Needed: 1,000 output shafts a year for a small planetary gearhead that reverses often and may have no play between shaft and carrier. All distances start at the free end.

- Pulley: 12 mm bore for an h6 shaft, key DIN 6885 A 4 × 4 × 20, M4 screw in the shaft's end, 10 mm deep. It may use the first 25 mm.
- Circlip DIN 471 12 × 1 at 25.5 mm, with a shim behind it.
- Two 6001 bearings (12 mm bore), from 27 to 35 and from 37.5 to 45.5 mm, with a spacer between. Their inner rings turn with the shaft and must not creep.
- Planet carrier from 45.5 to 51.8 mm: its hole is 10 mm round with two flats 8 mm apart, and its rear has a recess 11.5 mm wide and 0.6 deep. Nothing may stand out of that recess.
- Loads: 11.3 N m peak both ways, 240 N across at 17 mm, 150 N along.
- Splashes reach the free end.

Splashes and ground seats point to stainless 420. I turn it from tempered bar, so it needs no hardening afterwards, then mill the keyway and flats and grind the seats.

The pulley end is 12 mm. Behind the circlip groove the shaft grows to 12.005 mm, which grips the inner rings. The keyway is 3.98 mm wide and 2.5 deep, and leaves 1.5 mm of steel over the M4 thread.

The carrier seat decides the play. It is 10.03 mm round and 8.03 across its flats, so it presses on both and has nothing to rock in. An undercut of 0.8 mm at the shoulder clears the grinding wheel. Even an 8 mm core there sees only 16 × 11,300 / (π × 8³) = 112 MPa at the peak.

The last 0.6 mm is riveted over once the carrier is on, to 11.2 mm across the round and 9.2 across the flats. That stays inside the recess, and keeps the carrier on if the press should slip. The head takes 11.4 mm³ more steel than the straight seat of 70.8 mm², so I turn the shaft 0.16 mm longer than drawn, to 51.96 mm.

CAD program (CadQuery, mm):

```python
"""Output shaft, drawn as it is once riveted into the carrier.

z runs from the free end. Names that end in _AT count from the gearhead's mounting face, 29 mm behind the free end.
The flange's circlip, the spring seat and the spring lie between the bearings' outer rings, and only set the bearings' distance here.
"""

import math
import cadquery as cq

PRESS = 0.02  # goes onto a pressed seat
UNDERCUT_W, UNDERCUT = 0.8, 0.3  # relief at a ground shoulder: width, and depth on the diameter
PITCH = {2: 0.4, 2.5: 0.45, 3: 0.5, 4: 0.7, 12: 1.5, 16: 1.5}
TAP_DRILL = {2: 1.6, 2.5: 2.05, 3: 2.5, 4: 3.3, 12: 10.5, 16: 14.5}
DRILL_POINT = 140
OUTPUT_BEARING = (12, 28, 8, 17)  # 6001-2Z C3; the front one's outer ring is the 28 mm pilot
OUTPUT_SPRING = (27.6, 23, 0.5, 0.3)  # 1.5 free; it may close flat, and then stops a pull on the shaft against the flange's circlip
SPRING_SEAT_T = 0.8  # a shim between the flange's circlip and the output spring, made up in tenths to give the spring its fitted height
SHIM_T = 0.5  # nominal: the output shim is picked, in tenths, to close the stack of inner rings
OUTPUT_JOURNAL_D = OUTPUT_BEARING[0] + PRESS / 4
SHAFT_CLIP = (11.5, 1, 1.8, 3.3, 1.7, 3.3)  # DIN 471 12 x 1
FLANGE_CLIP = (29.4, 1.2, 2.9, 4.8, 2, 5.4)  # DIN 472 28 x 1.2
CLIP_PLAY = 0.1
OUTPUT_CARRIER_T = 5.5
HUB_L = 0.8
SHAFT_SEAT_D, SHAFT_SEAT_FLATS, SHAFT_SEAT_L = 10, 8, HUB_L + OUTPUT_CARRIER_T
SHAFT_PRESS = 0.03  # on the round and on both flats, so that the carrier has no play to reverse in
RIVET_SPREAD = 1.2
RIVET_H = 0.6
PILOT_H = 2
SHAFT_D, SHAFT_OUT, SHAFT_THREAD, SHAFT_THREAD_DEPTH = 12, 29, 4, 10
SHAFT_CHAMFER = 0.5
KEY_W, KEY_L, KEY_DEPTH, KEY_FROM_END = 4, 20, 2.5, 2  # DIN 6885 A 4 x 4 x 20
KEYWAY_W = KEY_W - PRESS  # P9
SHAFT_CLIP_AT = -PILOT_H - SHIM_T - SHAFT_CLIP[1]
FLANGE_CLIP_AT = OUTPUT_BEARING[2] - PILOT_H
OUTPUT_SPRING_AT = FLANGE_CLIP_AT + FLANGE_CLIP[1] + SPRING_SEAT_T
INNER_BEARING_AT = OUTPUT_SPRING_AT + OUTPUT_SPRING[2]
OUTPUT_CARRIER_AT = INNER_BEARING_AT + OUTPUT_BEARING[2]


def undercut_after(d, z):
    return [(d - UNDERCUT, z), (d - UNDERCUT, z + UNDERCUT_W), (d, z + UNDERCUT_W)]


def clip_groove(d, clip, front, behind=None):
    """The groove of a circlip in a bore or shaft of diameter d, which may go on with another diameter behind it."""
    rear = front + clip[1] + CLIP_PLAY
    return [(d, front), (clip[0], front), (clip[0], rear), (behind or d, rear)]


SHAFT_SHOULDER = SHAFT_OUT + OUTPUT_CARRIER_AT
SHAFT_L = SHAFT_SHOULDER + SHAFT_SEAT_L
SHAFT_JOURNALS = [(SHAFT_D - 2 * SHAFT_CHAMFER, 0), (SHAFT_D, SHAFT_CHAMFER),
                  *clip_groove(SHAFT_D, SHAFT_CLIP, SHAFT_OUT + SHAFT_CLIP_AT, OUTPUT_JOURNAL_D), (OUTPUT_JOURNAL_D, SHAFT_SHOULDER),
                  *undercut_after(SHAFT_SEAT_D + SHAFT_PRESS, SHAFT_SHOULDER)]


def turned(outline):
    """A turned piece from the (diameter, z) corners of its half section."""
    return cq.Workplane("XZ").polyline([(d / 2, z) for d, z in outline]).close().revolve(360, (0, 0), (0, 1))


def drilled_depth(thread, depth):
    """How deep the full diameter of the tap drill goes for a blind thread."""
    return round(depth + 1.5 * PITCH[thread] + 0.15, 1)


def point_length(d):
    return d / 2 / math.tan(math.radians(DRILL_POINT / 2))


def tapped(thread, depth):
    """A blind tapped hole that runs from the origin along +z, with the drill's point."""
    core, floor = TAP_DRILL[thread], drilled_depth(thread, depth)
    return turned([(0, -0.5), (thread, -0.5), (thread, depth), (core, depth), (core, floor), (0, floor + point_length(core))])


keyway = (
    cq.Workplane("YZ", origin=(SHAFT_D / 2 - KEY_DEPTH, 0, KEY_FROM_END + KEY_L / 2))
    .slot2D(KEY_L, KEYWAY_W, 90)
    .extrude(KEY_DEPTH)
)

# two driving flats
flats = (
    cq.Workplane("XY", origin=(0, 0, SHAFT_SHOULDER))
    .circle(SHAFT_D)
    .rect(SHAFT_D, SHAFT_SEAT_FLATS + SHAFT_PRESS)
    .extrude(SHAFT_SEAT_L)
)

# riveted head
head = (
    cq.Workplane("XY", origin=(0, 0, SHAFT_L - RIVET_H))
    .circle((SHAFT_SEAT_D + RIVET_SPREAD) / 2)
    .extrude(RIVET_H)
    .intersect(
        cq.Workplane("XY", origin=(0, 0, SHAFT_L - RIVET_H))
        .rect(SHAFT_SEAT_D + RIVET_SPREAD + 1, SHAFT_SEAT_FLATS + RIVET_SPREAD)
        .extrude(RIVET_H)
    )
)

result = (
    turned([(0, 0), *SHAFT_JOURNALS, (SHAFT_SEAT_D + SHAFT_PRESS, SHAFT_L), (0, SHAFT_L)])
    .cut(tapped(SHAFT_THREAD, SHAFT_THREAD_DEPTH))
    .cut(keyway)
    .cut(flats)
    .union(head)
)
```
